- Right half of the housing that hangs a tilting camera and its servo under a drone's nose.
- Datum: tilt axis on the craft's centre plane; x astern, y up, z counted outward from that plane, to the right.
- Left half, ABS: meets it at z 0 with a lip 0.5 mm thick and 0.6 mm high, and has a boss with a 1.1 mm hole at x 26.4, y -5.3.
- Camera: 20.6 mm wide; turns from level to straight down and sweeps an 11.9 mm radius in front. Its pin is 3.2 mm across, from z 13.4 to 15.9.
- A spring round the pin, 5.5 mm across, pushes outward with 1.6 N and needs a seat at z 13.5.
- Servo: fills x 9.4 to 24.8, y -2.6 to 5.4, up to z 7.3. This end needs holding.
- Hull: flat at y 9.7, with a 1.9 mm hole at x 22.5, z 8. Its rear wall is at x 29.5.
- Leads pass up at x 16, and astern through a gate between z 1 and 12, y -2 and 0.8.
- 60,000 a year.

This half has to be a bearing, a spring seat and a servo clamp at once, under small loads, so one ABS moulding with 1.2 mm walls does all three. It draws along the tilt axis, which leaves the pin's bore and the ribs free of undercuts.

The cheek beside the camera starts at z 10.9, 0.6 mm clear of the barrel. Inside it a bush, 5.8 mm across, carries the pin in a 3.4 mm bore, and its end face at z 13.5 seats the spring. The front is open for the camera's sweep.

Two ribs reach in to the centre plane and hold the servo's end, with 0.13 mm above and below at their tips, which their draft narrows to 0.04 mm at z 7.3. A rebate takes the left half's lip, which lines up the two bearings, and one sunk screw ties the halves. The screw from the hull enters a block above the servo; its hole runs across the draw and needs the mould's only slide. Openings in the top and back pass the leads.

The part in CadQuery (millimetres):

```python
"""Cradle right. The origin is on the tilt axis, x astern and y up; z runs to the left, so the finished part lies at negative z.

TUB, TUB_Z, CABLE_GATE, TILT_Y, TILT_Z, CRADLE_SCREW and FLOOR_HOLE are in the craft's axes: x to the left, y astern, z up.
SERVO_AXIS and SERVO_RIB_Y keep these directions, but count from the tilt axis.
"""

import math
import cadquery as cq

WALL, THIN = 1.2, 1.0  # the part's wall; the floor under the tie screw's head
DRAFT = 0.7
PLAY = 0.1
LAP_T = 0.5
LAP_PLAY = 0.05
BOSS_D = 3.6
PILOT_D = 1.35
SMALL_CLEAR_D = 1.6
SMALL_WELL_D = 3
TUB = [(19.7, -27.5), (20.0, 30)]  # the battery bay's flank; the first y is the hull's wall behind this part
TUB_Z = 20.1
CABLE_GATE = (-12, -1, 17.3)  # from belly to cradle: x, x, lowest z
TILT_Y, TILT_Z = -57, 19.3
BARREL_R = 9
CHEEK_R, CHEEK_IN, CHEEK_OUT, CHEEK_EDGE_R, CHEEK_BOSS_D, CHEEK_BOSS_X, CHEEK_DOT = 9.7, 10.9, 16.1, 2.2, 10, 17.3, 3.1
CHIN = [(3.2, -CHEEK_R, 8), (8.5, -6.4, 5), (21, -8.2, 10), (TUB[0][1] - TILT_Y - 0.2, -8.2, 2.8)]  # the cradle's lower edge, from the tilt axis
SKID, CHIN_SLOT = (20.5, -6.4, 9, 3.2), (19.5, 1.5, 4, 1)  # x, y, length, reach or height
TRUNNION_TIP_D = 3.2
TRUNNION_STEP = 13.4
TRUNNION_END = 15.9
MODULE = 0.5
WHEEL_TEETH = 30
PINION_TEETH = 24
MESH_ANGLE = math.radians(6)
SERVO_AXIS = cq.Vector(0, math.cos(MESH_ANGLE), math.sin(MESH_ANGLE)) * (MODULE * (WHEEL_TEETH + PINION_TEETH) / 2)
SERVO = (17, 15.4, 8)
SERVO_RIB_Y = 11.4
CRADLE_SCREW, CRADLE_TIE, CRADLE_LAP = (8, -34.5), (26.4, -5.3), 0.6  # to the hull; across the halves; their lip
FLOOR_HOLE = (13, 6, -41)  # width, length, y
LEAN = math.tan(math.radians(DRAFT))
SIDES = (1, -1)


def rod(x, y, d, z0, z1):
    return cq.Workplane(origin=(x, y, z0)).circle(d / 2).extrude(z1 - z0)


def post(x, y, d, root, tip):
    """A drafted boss, or the core pin of a hole: d across at its tip."""
    height = abs(tip - root)
    cone = cq.Solid.makeCone(d / 2 + LEAN * height, d / 2, height, cq.Vector(x, y, root), cq.Vector(0, 0, tip - root))
    return cq.Workplane(obj=cone)


def outline(corners, z=0):
    """A closed wire through corners (x, y, radius)."""
    points = [cq.Vector(x, y, 0) for x, y, _ in corners]
    wire = cq.Workplane(origin=(0, 0, z))
    for i, (point, corner) in enumerate(zip(points, corners)):
        u = (points[i - 1] - point).normalized()
        v = (points[(i + 1) % len(points)] - point).normalized()
        r, half = corner[2], u.getAngle(v) / 2
        start, end = point + u * (r / math.tan(half)), point + v * (r / math.tan(half))
        middle = point + (u + v).normalized() * (r / math.sin(half) - r)
        wire = wire.lineTo(start.x, start.y) if i else wire.moveTo(start.x, start.y)
        wire = wire.threePointArc((middle.x, middle.y), (end.x, end.y))
    return wire.close()


def rib(x0, x1, y0, y1, root, tip):
    """A drafted rib, of that size at its tip."""
    length, width, more = abs(x1 - x0), abs(y1 - y0), 2 * LEAN * abs(tip - root)
    return (
        cq.Workplane(origin=((x0 + x1) / 2, (y0 + y1) / 2, root))
        .rect(length + more, width + more)
        .workplane(offset=tip - root)
        .rect(length, width)
        .loft(ruled=True)
    )


def inset(corners, by):
    """An anticlockwise outline moved inward."""
    moved = []
    for a, b, c in zip([corners[-1], *corners], corners, [*corners[1:], corners[0]]):
        u = cq.Vector(a[1] - b[1], b[0] - a[0], 0).normalized()
        v = cq.Vector(b[1] - c[1], c[0] - b[0], 0).normalized()
        point = cq.Vector(b[0], b[1], 0) + (u + v) * (by / (1 + u.dot(v)))
        moved.append((point.x, point.y, b[2] - math.copysign(1, u.cross(v).z) * by))
    return moved


def cradle_side(wall):
    return inset([(-CHEEK_R, -CHEEK_R, CHEEK_R - 0.1), *CHIN, (CHIN[-1][0], CHEEK_R, CHIN[-1][2]), (-CHEEK_R, CHEEK_R, CHEEK_R - 0.1)], wall)


def cradle_skin(wall=0):
    """The outside of either half, or the room a wall inside it, with z outboard: a cheek, and the box behind the barrel."""
    root, tip = (-1 if wall else 0), CHEEK_OUT - wall
    sections = [outline(cradle_side(wall), root).val(), outline(cradle_side(wall + LEAN * (tip - root)), tip).val()]
    return cq.Workplane(obj=cq.Solid.makeLoft(sections, True)).faces(">Z").edges().fillet(CHEEK_EDGE_R - wall)


def cradle_lap(z0, z1, more=0):
    """The rebate for the left half's lip, which lines the two bushes up."""
    outer, inner = (outline(cradle_side(wall), z0).extrude(z1 - z0) for wall in (WALL - LAP_T - more, WALL + 2 * more))
    return outer.cut(inner).cut(rod(*CRADLE_TIE, SMALL_WELL_D + 3.5 - 4 * more, -2, 2))


def barrel_bay():
    return rib(-14, BARREL_R + 0.6, -14, 14, -2, CHEEK_IN)


def cradle_notches():
    """Openings for the leads, in the top and in the back."""
    y, end = FLOOR_HOLE[2] - TILT_Y, CHIN[-1][0]
    top = rib(y - 3, y + 3, CHEEK_R - 2, CHEEK_R + 4, -2, 11)
    back = rib(end - 2, end + 4, CABLE_GATE[2] - TILT_Z, TUB_Z - TILT_Z - 0.2, -2, -CABLE_GATE[0])
    return [top, back]


def tie_well():
    return post(*CRADLE_TIE, SMALL_WELL_D, CHEEK_OUT + 1, THIN)


def cradle_pilot():
    """The hole for the screw from the hull, formed by a side core."""
    origin = (CRADLE_SCREW[1] - TILT_Y, CHEEK_R - 4.3, CRADLE_SCREW[0])
    return cq.Workplane("XZ", origin=origin).circle(PILOT_D / 2).extrude(-4.6)


def cradle_half():
    """Built with z outboard, x astern and y up."""
    inside, screw_y, bush = CHEEK_OUT - WALL / 2, CRADLE_SCREW[1] - TILT_Y, TRUNNION_STEP + PLAY
    servo_top = SERVO_AXIS.z + SERVO[2] / 2
    half = cradle_skin().cut(cradle_skin(WALL))
    half = half.union(rod(0, 0, CHEEK_BOSS_D, inside, CHEEK_BOSS_X).faces(">Z").edges().fillet(0.8))
    skid = (
        cq.Workplane("XZ", origin=(SKID[0], SKID[1] + 0.6, CHEEK_OUT - 0.6))
        .ellipse(SKID[2] / 2, SKID[3])
        .extrude(1.2)
        .intersect(cq.Workplane(origin=(SKID[0], SKID[1], CHEEK_OUT - 0.9)).box(20, 20, 20, centered=(True, True, False)))
    )
    half = half.union(skid)
    half = half.cut(rod(0, CHEEK_DOT, 1.4, CHEEK_BOSS_X - 0.9, CHEEK_BOSS_X + 0.1))
    half = half.cut(cq.Workplane(origin=(*CHIN_SLOT[:2], CHEEK_OUT - 0.3)).slot2D(*CHIN_SLOT[2:]).extrude(1))

    # the trunnion's bush, the screw block over the servo, the bosses and the ribs that hold the servo's foot
    inner = [
        rod(0, 0, TRUNNION_TIP_D + 2.6, bush, inside),
        rib(screw_y - BOSS_D / 2, screw_y + BOSS_D / 2, servo_top + 0.15, CHEEK_R + 1, inside, CRADLE_SCREW[0] - 2.5),
        post(*CRADLE_TIE, SMALL_WELL_D + 1.9, inside, 0),
        *(rib(SERVO_RIB_Y - 0.5, SERVO_RIB_Y + 0.5, SERVO_AXIS.z + side * (SERVO[2] / 2 + 0.13), side * (CHEEK_R + 1), inside, 0) for side in SIDES),
    ]
    room = cradle_skin(WALL / 2)
    for shape in inner:
        half = half.union(shape.intersect(room))

    half = half.cut(cradle_lap(0, CRADLE_LAP + LAP_PLAY, LAP_PLAY))
    bore = rod(0, 0, TRUNNION_TIP_D + 2 * PLAY, TRUNNION_STEP - 1, TRUNNION_END + 0.2).union(
        cq.Workplane(obj=cq.Solid.makeCone(TRUNNION_TIP_D / 2 + 0.35, TRUNNION_TIP_D / 2, 0.35, cq.Vector(0, 0, bush - PLAY)))
    )
    for tool in [barrel_bay(), *cradle_notches(), cradle_pilot(), bore, tie_well(), rod(*CRADLE_TIE, SMALL_CLEAR_D, -1, 3)]:
        half = half.cut(tool)
    return half


result = cradle_half().mirror("XY")
```
